This rod links a pipette's jaws to the HDPE piston head of a disposable 50 mL syringe, pushing and pulling with up to 60 N at 4 to 40 °C, and 500,000 are needed a year. Measured down from its free end, the jaws need a 7.2 mm collar 1.6 mm thick, a 5.0 mm groove from 2.5 to 5.6 mm, and three 7.2 mm collars, 1.6 mm thick, starting at 5.6, 8.5 and 11.4 mm; the head's socket has its floor, a ledge round a 10.2 mm recess, at 112.6 mm, is 12.0 mm across for the first 1.4 mm above it and opens to 12.8 mm at 3.0 mm. The whole rod above the socket must pass a 12.8 mm guide and let air by from 34 to 85 mm, and the joint to the head may have no play.

Air has to pass and the rod must not buckle, which suits a cross of four wings. At 11.8 mm across and about 2 mm thick, they give I ≈ 260 mm⁴; over 113 mm, with a warm modulus of 500 MPa, they would carry about 100 N, or some 85 N with the thinner coupling, against the 60 N asked.

HDPE matches the head, so the two weld. The foot is 12.4 mm across, 0.2 mm a side over the socket, and that overlap melts as the foot is driven to the floor.

The rod is injection moulded, parted along two wings, and the wings taper from 2.1 to 1.8 mm for release. A 3 mm hole, 17 mm deep, cores the coupling so that its 6.7 mm shank is no thick lump. It leaves 13 mm² at the groove, or 4.6 MPa at 60 N. A 12.4 mm disc ends the wings and clears the guide by 0.2 mm a side.

CAD program (CadQuery, mm):

```python
"""Piston rod, upright on the z axis.

z = 0 is the syringe's outlet, 47.2 mm below the socket's floor. The free end,
from which the brief measures down, is at z = LENGTH.
"""

from math import radians, tan
import cadquery as cq

DRAFT_ANGLE = 1
DRAFT = tan(radians(DRAFT_ANGLE))
ROOT_R = 0.5  # inside corners
WELD, WELD_L = 0.2, 1.4  # the band that melts in an ultrasonic shear joint: overlap a side, and length
ROD_W, WING_ROOT, WING_EDGE = 11.8, 2.1, 1.8
EJECTOR_D, EJECTOR_PITCH, EJECTOR_Z, EJECTOR_DEPTH = 2.2, 8.9, 127.0, 0.1
SOCKET_BORE = 12.0
SOCKET_FLOOR = 47.2
FOOT_T = 2.0
DISC_D, DISC_T, DISC_CONE, DISC_TOP = 12.4, 1.0, 0.8, 141.5
COLLAR_D, SHANK_D, GROOVE_D = 7.2, 6.7, 5.0  # for the jaws of a repeater pipette
COLLARS, COLLAR_Z, COLLAR_H, COLLAR_PITCH, COLLAR_R = 3, 146.8, 1.6, 2.9, 0.2
END_COLLAR_H, END_BEVEL, LENGTH = 1.6, 0.9, 159.8
CORING_D, CORING_L = 3.0, 17.0

disc_z, end_z, fall = DISC_TOP - DISC_T, LENGTH - END_COLLAR_H, DISC_D / 2 * DRAFT
foot_r = SOCKET_BORE / 2 + WELD

# Four tapered wings
wings = (
    cq.Workplane("XY", origin=(0, 0, SOCKET_FLOOR + WELD_L))
    .polyline([(0, -WING_ROOT / 2), (ROD_W / 2, -WING_EDGE / 2), (ROD_W / 2, WING_EDGE / 2),
               (0, WING_ROOT / 2), (-ROD_W / 2, WING_EDGE / 2), (-ROD_W / 2, -WING_EDGE / 2)])
    .close()
    .extrude(disc_z - SOCKET_FLOOR - WELD_L)
)
rod = (
    wings.union(wings.rotate((0, 0, 0), (0, 0, 1), 90))
    .edges("|Z")
    .edges(cq.selectors.BoxSelector((-WING_ROOT, -WING_ROOT, 0), (WING_ROOT, WING_ROOT, LENGTH)))
    .fillet(ROOT_R)
)

# Ejector pads
pads = (
    cq.Workplane("YZ", origin=(WING_EDGE / 2 - EJECTOR_DEPTH, 0, EJECTOR_Z))
    .rarray(EJECTOR_PITCH, 1, 2, 1)
    .circle(EJECTOR_D / 2)
    .extrude(WING_EDGE)
)
rod = rod.cut(pads)

# Foot, welded into the head's socket
foot = (
    cq.Workplane("XZ", origin=(0, 0, SOCKET_FLOOR))
    .polyline([(0, -fall), (foot_r, 0), (foot_r, FOOT_T), (0, FOOT_T + fall)])
    .close()
    .revolve(360, (0, 0), (0, 1))
)

# Disc and coupling, cored from the end
coupling = (
    cq.Workplane("XZ")
    .polyline([(0, disc_z - DISC_CONE), (DISC_D / 2, disc_z), (DISC_D / 2, DISC_TOP), (GROOVE_D / 2, DISC_TOP + fall),
               (GROOVE_D / 2, end_z - END_BEVEL), (COLLAR_D / 2, end_z), (COLLAR_D / 2, LENGTH), (CORING_D / 2, LENGTH),
               (CORING_D / 2 - CORING_L * DRAFT, LENGTH - CORING_L), (0, LENGTH - CORING_L)])
    .close()
    .revolve(360, (0, 0), (0, 1))
)
shank = (
    cq.Workplane("XY", origin=(0, 0, COLLAR_Z))
    .circle(SHANK_D / 2)
    .circle(CORING_D / 2)
    .extrude((COLLARS - 1) * COLLAR_PITCH)
)
collar = (
    cq.Workplane("XY", origin=(0, 0, COLLAR_Z))
    .circle(COLLAR_D / 2)
    .circle(CORING_D / 2)
    .extrude(COLLAR_H)
)
coupling = coupling.union(shank)
for i in range(COLLARS):
    coupling = coupling.union(collar.translate((0, 0, i * COLLAR_PITCH)))
coupling = coupling.edges("%CIRCLE").edges(cq.selectors.RadiusNthSelector(-2)).fillet(COLLAR_R)

result = rod.union(foot).union(coupling)
```
